- Job: pass torque between a roller chain and a split taper bushing on a shaft, in both directions, at up to 500 rpm.
- Datum: the centre of the flat face next to the bearing. Nothing may project past that face.
- Chain: ASME B29.1 No. 80, pitch 25.4 mm, roller 15.88 mm, inner width 15.75 mm, 14 links a turn, centreline within 10 mm of the datum. Beside the teeth, its plates leave a circle of 85.1 mm.
- Bushing: enters from the far side; cone 57.15 mm across at 38.1 mm from the datum, narrowing toward it at 8° included.
- Screws: 3/8-16 UNC, 15.9 mm long, on a 54 mm circle. Two clamp at ±95°, threaded in this part only. At 0° one releases the bushing, threaded in the bushing only, and needs a floor to push on.
- Loads: 485 N·m; 14.7 kN on one tooth at the pitch line; about 14 kN from each screw.
- Dusty, damp, oiled chain.
- 1,500 a year.

One tooth must carry 14.7 kN, which bends its root to about 240 MPa. C45 steel yields at about 275 MPa and its teeth can be hardened against dust, so the part is turned from bar and the gaps are milled.

- **Teeth:** standard form with 8.02 mm seats. The plate is 14.6 mm wide for 1.15 mm of side play, and thins to 8.25 mm at the rim to lead into the chain.
- **Hub:** 82.5 mm across. With its 1 mm fillet it reaches 84.5 mm, inside the plates' 85.1 mm.
- **Bore:** the cone runs through hub and plate, so the length is just 38.1 mm.
- **Clamping holes:** tapped through and countersunk at both ends. They are drilled in solid metal, then opened into half holes by boring the cone.
- **Release hole:** 10 mm and plain, so the screw grips only the bushing. It is blind from 19 mm down, which gives the screw its floor.

Only the teeth and roots are hardened, which keeps the half threads tough. Black oxide is too thin to alter the cone.

CAD program (CadQuery, mm):

```python
"""Sprocket."""

import cadquery as cq
from math import cos, radians, sin, tan


def polar(radius, angle):
    """Vector in the XY plane, at an angle from +X."""
    return cq.Vector(radius * cos(radians(angle)), radius * sin(radians(angle)))


TEETH = 14
PITCH = 25.4
ROLLER_D = 15.88
OUTSIDE_D = 126.5
TOOTH_W = 14.6
TOOTH_ANGLE = 360 / TEETH
PITCH_D = PITCH / sin(radians(TOOTH_ANGLE / 2))
SEAT_R = 8.02
SEAT_ANGLE = 35 + 60 / TEETH
WORKING_ANGLE = 18 - 56 / TEETH
WORKING_OFFSET = 0.8 * ROLLER_D  # seat centre to the centre of the working curve
WORKING_R = SEAT_R + WORKING_OFFSET
TOPPING_OFFSET = 1.4 * ROLLER_D  # seat centre to the centre of the topping curve
TOPPING_ANGLE = 40  # runs out past the rim
SEAT_CENTRE = cq.Vector(PITCH_D / 2, 0)
WORKING_CENTRE = SEAT_CENTRE - polar(WORKING_OFFSET, 90 + SEAT_ANGLE)
TOPPING_CENTRE = SEAT_CENTRE + polar(TOPPING_OFFSET, 90 + TOOTH_ANGLE / 2)
FLANK_ANGLE = 90 + SEAT_ANGLE - WORKING_ANGLE
FLANK_NORMAL = polar(1, FLANK_ANGLE)
TOPPING_R = (TOPPING_CENTRE - WORKING_CENTRE).dot(FLANK_NORMAL) - WORKING_R
RELIEF_W = PITCH / 8
RELIEF_H = PITCH / 2
RELIEF_R = (RELIEF_W**2 + RELIEF_H**2) / (2 * RELIEF_W)
RELIEF_D = OUTSIDE_D - 2 * RELIEF_H
EDGE_R = 0.3  # the flanks' edges, which the chain's plates rub
HUB_D = 82.5
LENGTH = 38.1  # from the hub face to the back, which is flat
HUB_FILLET = 1
HUB_CHAMFER = 0.8
BORE_D = 57.15
TAPER_ANGLE = 4  # a side
TAPER = tan(radians(TAPER_ANGLE))
SMALL_D = BORE_D - 2 * LENGTH * TAPER
BORE_CHAMFER = 0.4
HOLE_CIRCLE = 54
THREAD_D = 25.4 * 3 / 8  # tapped right through; drawn plain at the major diameter
JACK_D = 10
JACK_DEPTH = 19
POINT_ANGLE = 140  # the floor that the jacking screw bears on
JACK_POINT = JACK_D / 2 / tan(radians(POINT_ANGLE / 2))
COUNTERSINK_D = 10.8
JACK_ANGLE = 75  # from the middle of a tooth gap
SCREW_ANGLE = 95  # to each side of the jacking hole
JACK_AT = polar(HOLE_CIRCLE / 2, JACK_ANGLE)
SCREWS_AT = [polar(HOLE_CIRCLE / 2, JACK_ANGLE + side * SCREW_ANGLE) for side in (1, -1)]


def flank():
    """Outer ends of the seat, working curve, straight and topping curve."""
    return (
        SEAT_CENTRE + polar(SEAT_R, 90 + SEAT_ANGLE),
        WORKING_CENTRE + FLANK_NORMAL * WORKING_R,
        TOPPING_CENTRE - FLANK_NORMAL * TOPPING_R,
        TOPPING_CENTRE - polar(TOPPING_R, FLANK_ANGLE + TOPPING_ANGLE),
    )


# Turned body: plate, hub and taper bore
bevel_x = BORE_CHAMFER * sin(radians(TAPER_ANGLE))
bevel_z = BORE_CHAMFER * cos(radians(TAPER_ANGLE))
sprocket = (
    cq.Workplane("XZ")
    .moveTo(RELIEF_D / 2, 0)
    .radiusArc((OUTSIDE_D / 2, RELIEF_W), -RELIEF_R)
    .lineTo(OUTSIDE_D / 2, TOOTH_W - RELIEF_W)
    .radiusArc((RELIEF_D / 2, TOOTH_W), -RELIEF_R)
    .lineTo(HUB_D / 2 + HUB_FILLET, TOOTH_W)
    .radiusArc((HUB_D / 2, TOOTH_W + HUB_FILLET), HUB_FILLET)
    .lineTo(HUB_D / 2, LENGTH - HUB_CHAMFER)
    .lineTo(HUB_D / 2 - HUB_CHAMFER, LENGTH)
    .lineTo(BORE_D / 2 + BORE_CHAMFER, LENGTH)
    .lineTo(BORE_D / 2 - bevel_x, LENGTH - bevel_z)
    .lineTo(SMALL_D / 2 + bevel_x, bevel_z)
    .lineTo(SMALL_D / 2 + BORE_CHAMFER, 0)
    .close()
    .revolve(360, (0, 0), (0, 1))
)

# Tooth gaps
seat, working, straight, topping = flank()
gap = (
    cq.Workplane("XY")
    .moveTo(seat.x, seat.y)
    .radiusArc((working.x, working.y), WORKING_R)
    .lineTo(straight.x, straight.y)
    .radiusArc((topping.x, topping.y), -TOPPING_R)
    .lineTo(topping.x, -topping.y)
    .radiusArc((straight.x, -straight.y), -TOPPING_R)
    .lineTo(working.x, -working.y)
    .radiusArc((seat.x, -seat.y), WORKING_R)
    .radiusArc((seat.x, seat.y), SEAT_R)
    .close()
    .extrude(TOOTH_W)
)
for i in range(TEETH):
    sprocket = sprocket.cut(gap.rotate((0, 0, 0), (0, 0, 1), i * TOOTH_ANGLE))

# The flanks cross the curved reliefs in splines; the fillet runs on round the seats
sprocket = sprocket.edges("%BSPLINE").fillet(EDGE_R)

# Threaded half holes
hub_face = cq.Workplane("XY", origin=(0, 0, LENGTH))
sprocket = (
    sprocket.copyWorkplane(hub_face)
    .pushPoints([(p.x, p.y) for p in SCREWS_AT])
    .cskHole(THREAD_D, COUNTERSINK_D, 90)
    .copyWorkplane(cq.Workplane("back"))  # countersunk at the back too
    .pushPoints([(-p.x, p.y) for p in SCREWS_AT])
    .cskHole(THREAD_D, COUNTERSINK_D, 90)
)

# Jacking half hole
sprocket = (
    sprocket.copyWorkplane(hub_face)
    .pushPoints([(JACK_AT.x, JACK_AT.y)])
    .cskHole(JACK_D, COUNTERSINK_D, 90, JACK_DEPTH)
    .cut(
        cq.Workplane(
            obj=cq.Solid.makeCone(
                JACK_D / 2,
                0,
                JACK_POINT,
                cq.Vector(JACK_AT.x, JACK_AT.y, LENGTH - JACK_DEPTH),
                cq.Vector(0, 0, -1),
            )
        )
    )
)

result = sprocket
```
